A depth camera has to look level ahead from the sloping front of a robot's hood. Design the housing that holds it there.

Datum: the centre of the housing's front face, 648 mm above the floor, facing straight ahead.
- The hood behind is flat here and leans back 24 degrees. It lies 25 mm behind the datum at its height. It is 3 mm painted ABS, with a 14 mm hole for the lead 6 mm higher.
- The camera's body is a rounded slot, 84 × 22 mm, reaching 1 mm ahead of the datum and 11 mm behind.
- Its mounting bar is 138 × 10 × 6 mm. It has M3 threads 64 mm to each side, and its front face lies 3 mm behind the datum.
- The flat part of the hood is about 220 mm wide, and ends 69 mm above the datum.

The camera weighs 60 g. Disinfectant mist settles here. Quantity: 50 a year.

The camera must face level while its support leans 24 degrees, so the housing is a wedge: about 13 mm deep at the bottom and 47 mm at the top. One printed PA12 piece gives the wedge, the hollow and the slot together. At 50 a year a mould would not pay.

The front is 160 × 46 mm and 3 mm thick, so it fills exactly the space ahead of the camera's bar. Two M3 screws from the front, through 3.4 mm holes, clamp the bar against it. The slot has 0.3 mm of room all round. Left open, this gap would let the mist in, and the hollow's floor falls back to the glued rim, so up to 9 mm of liquid could stand under the camera. So before the housing is glued on, a 1 mm bead of neutral silicone closes the gap, in the corner where the camera stands proud, and both screw heads are bedded in the same.

The body flares toward the hood, and its walls are about 6 mm thick. Their cut ends form a broad rim for adhesive, so the hood needs no screw holes here. The back is open, so the lead goes straight to its hole. The rim is cut to the hood's own slope less 0.05 mm for the adhesive. The bar cannot pass the slot, so changing the camera means cutting the housing off.

CAD program (build123d, mm):

```python
"""Sensor hood. Its face lies on z = 0 and looks along +z, with y up. The COWL and VISOR places are the robot's: z up from the floor, -y ahead."""

import math
from build123d import *

def tan(angle):
    return math.tan(math.radians(angle))


def cos(angle):
    return math.cos(math.radians(angle))


def sin(angle):
    return math.sin(math.radians(angle))


CLEAR = {3: 3.4, 4: 4.5, 5: 5.5, 6: 6.6, 8: 9}  # ISO 273 medium
BOND = 0.05
COWL_Z = 720
COWL_FRONT = -286
COWL_FACE = 24
VISOR_Y, VISOR_Z, VISOR_W, VISOR_H = -343, 648, 160, 46  # face of the depth camera's hood
DEPTH_CAMERA, DEPTH_SCREW_X = (84, 22, 12), 64


def spot(at, way, across=None):
    """A place whose z axis points along way."""
    return Plane(origin=at, x_dir=across, z_dir=way).location


def rounded(points, radius=0):
    """A face through (u, v) or (u, v, radius) corners."""
    corners = [(*p, radius)[:3] for p in points]
    turn = sum(a[0] * b[1] - b[0] * a[1] for a, b in zip(corners, corners[1:] + corners[:1]))
    with BuildSketch(mode=Mode.PRIVATE) as shape:
        Polygon(*[c[:2] for c in (corners if turn > 0 else corners[::-1])], align=None)
        for u, v, r in corners:
            if r:
                fillet(shape.vertices().sort_by_distance((u, v, 0))[0], r)
    return shape.sketch


def slab(width, front, back, radius):
    """A rounded rectangle, centred in x, from front to back."""
    return rounded([(width / 2, front), (width / 2, back), (-width / 2, back), (-width / 2, front)], radius)


def level(at, normal):
    """A place on a wall, its z outward and its x level."""
    return spot(at, normal, Vector(0, 0, 1).cross(Vector(normal)))


def cowl_face_y(z, inset=0):
    return COWL_FRONT - tan(COWL_FACE) * (COWL_Z - z) + inset / cos(COWL_FACE)


VISOR_PLACE = level((0, cowl_face_y(VISOR_Z + 6), VISOR_Z + 6), (0, -cos(COWL_FACE), sin(COWL_FACE)))

cowl = Plane(level((0, VISOR_Y, VISOR_Z), (0, -1, 0)).inverse() * VISOR_PLACE * Pos(Z=BOND))
with BuildPart() as hood:
    loft([slab(VISOR_W, -VISOR_H / 2, VISOR_H / 2, 7), Plane.XY.offset(-56) * slab(VISOR_W + 22, -VISOR_H / 2 - 14, VISOR_H / 2 + 32, 14)], ruled=True)
    fillet(hood.edges().group_by(Axis.Z)[-1], 2)
    loft([Plane.XY.offset(-3) * slab(VISOR_W - 12, 6 - VISOR_H / 2, VISOR_H / 2 - 4, 4), Plane.XY.offset(-56) * slab(VISOR_W + 10, -VISOR_H / 2 - 8, VISOR_H / 2 + 26, 10)], ruled=True, mode=Mode.SUBTRACT)
    split(bisect_by=cowl)
    with BuildSketch():
        SlotOverall(DEPTH_CAMERA[0] + 0.6, DEPTH_CAMERA[1] + 0.6)  # a bead of silicone closes the gap round the camera
        with GridLocations(2 * DEPTH_SCREW_X, 0, 2, 1):
            Circle(CLEAR[3] / 2)
    extrude(amount=-4, mode=Mode.SUBTRACT)

result = hood.part
```
